Two covers close the dry housing of a swimming toy, and each needs a static seal against 1 m of pool water. One of them is opened at every charge by a parent, so the seal must stay in its cover and survive hundreds of closings.

Requirements:
- The groove is 2.6 mm wide. Its centreline is a rectangle of 72.2 x 41.2 mm with corners of 7.1 mm radius.
- With the cover shut, the housing's 1.8 mm wide rim leaves 1.5 mm of depth in the groove.
- Ten pairs of small nibs stand in the groove, with 1.75 mm between the nibs of a pair.
- Four small screws close the cover; together they should not have to press with more than 120 N.
- Chlorinated water outside, a lithium cell inside.
- 100,000 a year.

The seal has to close on little force and recover after each opening. Soft silicone, 30 Shore A, does both. I make it as a closed loop of round cord, 2 mm in diameter.

In the 1.5 mm left by the rim the cord is squeezed by 0.5 mm, or 25 %. It then fills 3.14 of the 3.9 mm2 available, so the rubber has somewhere to go. At about 0.4 N/mm over 215 mm the cover needs 86 N, inside the limit of 120 N. The nibs pinch the cord by 0.25 mm and hold it in the groove when the cover is turned over.

The loop is pressed in one piece, so it has no glued joint to leak. The mould parts at half the cord's height. Any flash then lies on the flanks, and the top and bottom, which seal, stay clean.

The model, in CadQuery:

```python
"""Gasket. A round cord that follows the middle of the box's wall."""

import cadquery as cq

BOX_X, BOX_L, BOX_W, BOX_R, BOX_WALL = 75, 74, 43, 8, 1.8
GASKET_D = 2

length = BOX_L - BOX_WALL
width = BOX_W - BOX_WALL
r = BOX_R - BOX_WALL / 2
start = (BOX_X - length / 2 + r, -width / 2, GASKET_D / 2)

path = (
    cq.Workplane("XY", origin=start)
    .line(length - 2 * r, 0)
    .tangentArcPoint((r, r))
    .line(0, width - 2 * r)
    .tangentArcPoint((-r, r))
    .line(-(length - 2 * r), 0)
    .tangentArcPoint((-r, -r))
    .line(0, -(width - 2 * r))
    .tangentArcPoint((r, -r))
    .close()
)

result = cq.Workplane("YZ", origin=start).circle(GASKET_D / 2).sweep(path)
```
